Each end of a wheelchair's curved backrest band hangs on an arm, and this is that arm. It turns half a turn on an M5 screw, so the band can lie behind the sitter or in front. Measure from the screw.

On one side, behind a 1 mm washer, is the clamp that holds the screw. It has ledges 4 mm below the pivot's line, reaching 25 mm out to front and back; the arm must land on them at both ends of its swing. On the other side the band lies flat against the arm. It starts 26 mm out, runs straight to 80 mm, is at least 34 mm high, and has holes for 4 mm rivets at 46 and 70 mm.

A sitter puts 200 N on each arm, up to 30 mm above the pivot's line. Clothing must not catch on it. We need 6,000 a year, left and right.

The 200 N, 30 mm off the line, twists the arm with 6 N·m. A peg 20 mm from the screw takes that on the clamp's ledge with 6,000 / 20 = 300 N. The peg is 8 mm thick and stands 4.5 mm out of the arm, past the washer, so it bends little. Because it lies on the arm's centre line, it lands equally well at either end of the swing.

The arm is moulded in glass-filled nylon as a channel 10 mm deep with 3 mm walls, open toward the clamp, and a rib ties the peg to the screw's boss. The closed face is flat for the band. It widens from 22 to 30 mm where the two rivets go, and stays hidden behind the band's 34 mm.

The screw's head sits in a recess 6.5 mm deep, clear of clothing. The shape is symmetrical, so one mould serves left and right.

The model, in CadQuery:

```python
"""Back arm. A ribbed channel, open toward the clamp; the band lies on its face at z = 0."""

import math

import cadquery as cq

BACK_PEG = 20
PEG_R = 4
BACK_ARM_T = 10
BACK_ARM_WALL = 3
BACK_SCREW_SUNK = 6.5
BACK_RIVETS = (-46, -70)
DRAFT = 1


def turned(*points):
    """A round body about z, from its half section (r, z)."""
    return cq.Workplane("XZ").polyline(points).close().revolve(360, (0, 0, 0), (0, 1, 0))


def slab(face, amount, draft=0):
    """A face drawn out along z, with draft."""
    return cq.Workplane(obj=cq.Solid.extrudeLinear(face, cq.Vector(0, 0, amount), draft))


def outline(points, radius, rounded):
    """A polygon at the mouth, with round corners at the given x positions."""
    wire = cq.Wire.makePolygon([cq.Vector(x, y, BACK_ARM_T) for x, y in points], close=True)
    face = cq.Face.makeFromWires(wire)
    corners = [v for v in face.Vertices() if any(abs(v.X - x) < 1e-4 for x in rounded)]
    return face.fillet2D(radius, corners)


depth = BACK_ARM_T - BACK_ARM_WALL
slope = math.tan(math.radians(DRAFT))
spread = depth * slope  # growth of the ribs and bosses from the mouth to the floor

# Outer body, widest at the mouth
flat = outline(
    ((0, -11), (0, 11), (-30, 11), (-36, 15), (-80, 15), (-80, -15), (-36, -15), (-30, -11)),
    3,
    (-30, -36, -80),
)
arm = slab(flat, -BACK_ARM_T, DRAFT)
arm = arm.union(turned((0, 0), (16 - BACK_ARM_T * slope, 0), (16, BACK_ARM_T), (0, BACK_ARM_T)))

# Hollow, one wall thickness inside the outline
shift = BACK_ARM_WALL * math.tan(math.atan2(4, 6) / 2)
neck, shoulder, end = -30 - shift, -36 - shift, -80 + BACK_ARM_WALL
low, high = 11 - BACK_ARM_WALL, 15 - BACK_ARM_WALL
hollow = outline(
    ((0, -low), (0, low), (neck, low), (shoulder, high), (end, high), (end, -high), (shoulder, -high), (neck, -low)),
    3 + BACK_ARM_WALL,
    (neck,),
)
arm = arm.cut(slab(hollow, -depth, DRAFT))
inner_r = 16 - BACK_ARM_WALL
arm = arm.cut(
    turned((0, BACK_ARM_WALL), (inner_r - spread, BACK_ARM_WALL), (inner_r, BACK_ARM_T), (0, BACK_ARM_T))
)

# Screw boss, rib and peg
boss = turned((0, BACK_ARM_WALL), (8.3 + spread, BACK_ARM_WALL), (8.3, BACK_ARM_T), (0, BACK_ARM_T))
rib = (
    cq.Workplane("XY", origin=(-BACK_PEG, 0, BACK_ARM_WALL))
    .rect(40 + 2 * spread, 2.4 + 2 * spread)
    .extrude(depth, taper=DRAFT)
)
peg = turned(
    (0, BACK_ARM_WALL),
    (PEG_R + 0.05 + spread, BACK_ARM_WALL),
    (PEG_R + 0.05, BACK_ARM_T),
    (PEG_R - 0.05, BACK_ARM_T + 4.5),
    (0, BACK_ARM_T + 4.5),
).translate((-BACK_PEG, 0, 0))
arm = arm.union(boss).union(rib).union(peg)

# Peg bore, screw hole and rivet holes
bore_z = BACK_ARM_WALL + 1
bore_top = bore_z + BACK_ARM_T + 1
arm = arm.cut(turned((0, bore_z), (1.5, bore_z), (1.8, bore_top), (0, bore_top)).translate((-BACK_PEG, 0, 0)))
arm = arm.cut(
    turned((0, 0), (5.3, 0), (5.1, BACK_SCREW_SUNK), (2.65, BACK_SCREW_SUNK), (2.6, BACK_ARM_T), (0, BACK_ARM_T))
)
arm = arm.cut(cq.Workplane("XY").pushPoints([(x, 0) for x in BACK_RIVETS]).circle(2.05).extrude(BACK_ARM_T))

result = arm
```
